Design the output shaft of a 37 mm gearbox for robot wheels. All positions are from the gearbox's front face, forward positive.

Two bronze bushes, 6 mm bore, lie from -8.4 to -2.4 and from 0.5 to 6.5 mm. The drive gear sits from -12 to -8.5 and bears on the inner bush. Its hole is a D, 5 mm across with the flat 1.8 mm from the axis, and its last 0.6 mm at the rear opens in a cone from 5.4 to 6.4 mm. Nothing may stand behind the gear.

Customers expect a 6 mm shaft ending at 22 mm, 5.4 mm across a flat 12 mm long. Their couplings start at 11.5 mm. The wheel loads it with 20 N at 28 mm and 0.44 N m, reversing. End play must stay between 0.05 and 0.4 mm. 50,000 a year, with some damp.

It is a 34 mm turned shaft in C45 steel, with both flats milled and the journals ground to 5.97 mm, which gives 0.03 mm of play in the bushes.

The rear 3.5 mm is the D seat. The gear stops on the shoulder in front of it, and the shaft's end is riveted into the gear's cone, flush at the back, so reversing can't loosen it. The program shows it riveted: the end is turned as a plain D, 0.03 mm smaller than the gear's hole to pass through it, and about 0.4 mm longer to fill the cone.

The gear stops the shaft from moving forward. To stop it moving back, a groove 0.75 mm wide and 5 mm across starts at 6.85 mm, for a clip. That leaves 0.35 mm in front of the bush for a 0.3 mm shim, which is chosen to set the end play.

The groove is the weakest section: 20 N × 21.2 mm/12.3 mm³ = 34 MPa in bending, plus 18 MPa in torsion, well within C45. A 0.3 mm chamfer leads couplings on. Bare steel needs oil against damp.

The part in CadQuery (millimetres):

```python
"""Output shaft, as riveted. z = 0 is its rear end, 12 mm behind the gearbox's front face."""

import cadquery as cq

BOSS_OUT = 6.5
BOX_L = 26.5
REAR_T = 3
OUTPUT_FACE = 3.5
LEVEL = 3.6
END_PLAY = 0.2
PAD_H = 0.5
LEVELS = [REAR_T + PAD_H + END_PLAY - BOX_L + k * LEVEL for k in range(4)]  # rear faces of the gearbox's gears, from its front face; the last is the drive gear's
SHAFT_BORE, SHAFT_D, SHAFT_OUT, FLAT_L, FLAT_ACROSS, SHAFT_CHAMFER = 6, 5.97, 15.5, 12, 5.4, 0.3
SEAT_D = 5
SEAT_FLAT = 1.8
RIVET_D, RIVET_ROOT_D, RIVET_T = 6.4, 5.4, 0.6  # the shaft's end is riveted into a recess in the gear, which takes up the play in its seat
SHAFT_L = BOSS_OUT + SHAFT_OUT - LEVELS[-1]
SHIM_T = 0.3
GROOVE_D = 5
GROOVE_W = 0.75
CLIP_Z = BOSS_OUT + SHIM_T + 0.05


def ring(outside, bore, length):
    return cq.Workplane("XY").circle(outside / 2).circle(bore / 2).extrude(length)


def gear_seat(length, play=0):
    """The D section on which the output gear sits."""
    below_flat = (
        cq.Workplane("XY")
        .box(2 * SEAT_D, SEAT_D, length, centered=(True, False, False))
        .translate((0, -SEAT_FLAT + play / 2 - SEAT_D, 0))
    )
    return cq.Workplane("XY").circle((SEAT_D - play) / 2).extrude(length).cut(below_flat)


def rivet_head():
    return (
        cq.Workplane("XZ")
        .polyline([(0, 0), (RIVET_D / 2, 0), (RIVET_ROOT_D / 2, RIVET_T), (0, RIVET_T)])
        .close()
        .revolve(360, (0, 0), (0, 1))
    )


journal = (
    cq.Workplane("XY", origin=(0, 0, OUTPUT_FACE))
    .circle(SHAFT_D / 2)
    .extrude(SHAFT_L - OUTPUT_FACE)
    .faces(">Z")
    .edges()
    .chamfer(SHAFT_CHAMFER)
)
groove = ring(SHAFT_BORE, GROOVE_D, GROOVE_W).translate((0, 0, CLIP_Z - LEVELS[-1]))
flat = (
    cq.Workplane("XY")
    .box(SHAFT_D, SHAFT_D, FLAT_L, centered=(True, False, False))
    .translate((0, SHAFT_D / 2 - FLAT_ACROSS - SHAFT_D, SHAFT_L - FLAT_L))
)

shaft = rivet_head().union(gear_seat(OUTPUT_FACE)).union(journal).cut(groove).cut(flat)

result = shaft
```
